- Holds two ball bearings on one hub at a robot's waist. Datum: hub axis; z = 0 on the face of the servo's web, z toward the pedestal.
- First bearing: 37 mm outside, 7 wide, from z = 2.5 to 9.5. Its outer ring stands on a land of the web, 36.26 mm outside and 2.5 high, and must be clamped there.
- Second bearing: 32 mm outside, 4 wide, from z = 25.5 to 29.5. Its outer ring must be free to slide.
- Web: pilots for four 2.2 mm pan-head screws at radius 23.5, at 55°, 125°, 235° and 305°. The hub sets the centre; the pilots may lie 0.35 mm off it.
- Parts that turn relative to it: up to radius 14.3 inside; outside, a cup with its floor at z = 32 and radius 20, widening to 39 at z = 11, and a slip ring's disc from radius 30 outward, at z = 3.9 to 5.5.
- Loads: 84 N on each bearing steadily; in a hard push, 430 N on the first and 330 N on the second.
- 20 a year, indoors.

Two bearings on one hub need seats in line, so both are bored in one chucking, from acetal rod. A printed seat would not hold the fit.

The first seat is 36.96 mm, a light press on the ring. Its shoulder bears on the ring at z = 9.5 while the flange stays 0.3 mm off the web, so the screws clamp the ring rather than the flange. The second seat is 32 mm with 0.2 mm of end play: that ring slides, and the two bearings can't be forced against each other.

The flange is 3 mm thick. Its 2.9 mm holes let the housing settle where the hub puts it before the screws are tightened.

Between the seats the sleeve is 37.6 mm outside and 34 mm inside. In the hard push it bends by 330 N × 14.5 mm = 4.8 N m, which is under 3 MPa. It ends at z = 31, 1 mm short of the cup's floor.

CAD program (FreeCAD, mm):

```python
"""Waist housing. Its z = 0 lies 10 mm behind the web's face, so each z here is the brief's plus 10."""

import math
import FreeCAD as App
import Part
from FreeCAD import Vector

WALL = 3
LEAD_IN = 0.5
WEB_FACE = 10
BEARING_OD = 37
BEARING_W = 7
BEARING_LAND = 1.5
BEARING_Z = 12.5
BEARING_TOP = BEARING_Z + BEARING_W
SEAT_GRIP = 0.02
DRAW, LIP = 0.3, 1.5  # what is left open so that screws clamp a ring, however the print under it has come out; the lip that bears on it
HOUSING_R, HOUSING_FLANGE_R, HOUSING_HOLE_R, HOUSING_HOLES = 20.8, 26.5, 23.5, (55, 125, 235, 305)
HOUSING_FLOAT = 0.35
HOUSING_SCREW_D = 2.2
HOUSING_HOLE = HOUSING_SCREW_D + 2 * HOUSING_FLOAT
WAIST_DROP, STEADY_OD, STEADY_W, STEADY_LAND, STEADY_PLAY = 20, 32, 4, 1, 0.2
STEADY_Z = BEARING_TOP + WAIST_DROP - STEADY_W
SLEEVE_R = 18.8


def polar(radius, angle, z=0):
    return Vector(radius * math.cos(math.radians(angle)), radius * math.sin(math.radians(angle)), z)


def turned(*profile):
    """A (radius, z) outline revolved about z."""
    points = [Vector(r, 0, z) for r, z in profile]
    section = Part.Face(Part.makePolygon(points + points[:1]))
    return section.revolve(Vector(0, 0, 0), Vector(0, 0, 1), 360)


def holes(places, diameter, depth):
    """Holes that go in against each place's z."""
    return [Part.makeCylinder(diameter / 2, depth, p, Vector(0, 0, -1)) for p in places]


HOUSING_PILOTS = [polar(HOUSING_HOLE_R, a, WEB_FACE) for a in HOUSING_HOLES]
HOUSING_SCREWS = [p + Vector(0, 0, DRAW + WALL) for p in HOUSING_PILOTS]
HOUSING_FOOT, HOUSING_TOP = WEB_FACE + DRAW, BEARING_TOP + LIP


def housing_inside(waist=False):
    """The (radius, z) outline of a housing's bore, from its mouth on."""
    seat, land, steady, lip = BEARING_OD / 2 - SEAT_GRIP, BEARING_OD / 2 - BEARING_LAND, STEADY_OD / 2, STEADY_Z + STEADY_W + STEADY_PLAY
    mouth = [(seat + LEAD_IN, HOUSING_FOOT), (seat, HOUSING_FOOT + LEAD_IN), (seat, BEARING_TOP), (land, BEARING_TOP)]
    if not waist:
        return [*mouth, (land, HOUSING_TOP)]
    return [*mouth, (land, STEADY_Z - 2), (steady, STEADY_Z - 1), (steady, lip), (steady - STEADY_LAND, lip), (steady - STEADY_LAND, HOUSING_TOP + WAIST_DROP)]


def housing_outside(waist=False):
    """Its outside, from its far end to its foot."""
    flange, sleeve = HOUSING_FOOT + WALL, [(SLEEVE_R, HOUSING_TOP + 2), (HOUSING_R, HOUSING_TOP)]
    radius, end = (SLEEVE_R, HOUSING_TOP + WAIST_DROP) if waist else (HOUSING_R, HOUSING_TOP)
    return [(radius - LEAD_IN, end), (radius, end - LEAD_IN), *sleeve * waist, (HOUSING_R, flange), (HOUSING_FLANGE_R - LEAD_IN, flange),
            (HOUSING_FLANGE_R, flange - LEAD_IN), (HOUSING_FLANGE_R, HOUSING_FOOT)]


waist = True

piece = turned(*housing_inside(waist), *housing_outside(waist))
piece = piece.cut(holes(HOUSING_SCREWS, HOUSING_HOLE, WALL))

result = piece
Part.show(result)
```
